- Four of these hold a robot's deck above its base plate; 4,000 a year.
- Distance from the top of the base plate to the underside of the deck: 125 mm.
- Below: 5 mm steel plate with a 6.6 mm hole, M6 screw from underneath.
- Above: 3 mm steel deck with a 10.3 mm hole that has to be located sideways.
- On the deck, in line, stands a tube with a 20 mm foot and a 6.6 mm bore. The M6 bolt through it reaches 12 mm below the deck's underside and must clamp tube and deck together.
- Load: up to 200 N along the axis, when someone shoves the robot at chest height.
- Dry, indoors, out of sight.

A round spacer with a thread at each end is a bar job. I take 16 mm bright 6061-T6 bar, keep its outside as drawn, and only face, step and tap the ends on the lathe.

The top carries a 10 mm spigot, 2.5 mm long. It finds the deck's 10.3 mm hole but stays below the 3 mm sheet's upper face, so the tube above clamps the deck and not the spigot. A chamfer leads it in.

Both ends are tapped M6, 17 mm deep. The upper bolt then engages 14.5 mm, counted from the spigot's tip, which suits a steel screw in aluminium.

The service load hardly matters: 200 N over the 173 mm² left round the thread is about 1 MPa. The shoulder round the spigot matters more, as it takes the bolt's clamping force on about 118 mm².

CAD program (build123d, mm):

```python
"""Pillar."""

from build123d import *

CHASSIS_T = 5
CHASSIS_Z = 70  # the base plate's underside, above the floor
CHASSIS_TOP = CHASSIS_Z + CHASSIS_T
DECK_Z = 200
PILLAR_D = 16
PILLAR_SPIGOT = 10


def turned(*profile):
    """A solid of revolution about z through (diameter, height) corners."""
    return Solid.revolve(Face(Wire.make_polygon([(d / 2, 0, z) for d, z in profile])), 360, Axis.Z)


def tapped(at, way, d, depth, pitch):
    """A blind tapped hole, drilled three pitches deeper, to the drill's point."""
    core = d - pitch
    hole = turned((0, 0), (d, 0), (d, depth), (core, depth), (core, depth + 3 * pitch), (0, depth + 3 * pitch + 0.3 * core))
    return hole.moved(Plane(at, z_dir=way).location)


PILLAR_L, PILLAR_TAP = DECK_Z - CHASSIS_TOP, 17
PILLAR_PROFILE = [(PILLAR_D - 1, 0), (PILLAR_D, 0.5), (PILLAR_D, PILLAR_L), (PILLAR_SPIGOT, PILLAR_L), (PILLAR_SPIGOT, PILLAR_L + 2), (PILLAR_SPIGOT - 1, PILLAR_L + 2.5)]

top = PILLAR_PROFILE[-1][1]
with BuildPart() as pillar:
    add(turned((0, 0), *PILLAR_PROFILE, (0, top)))
    add([tapped((0, 0, z), (0, 0, way), 6, PILLAR_TAP, 1) for z, way in ((0, 1), (top, -1))], mode=Mode.SUBTRACT)

result = pillar.part
```
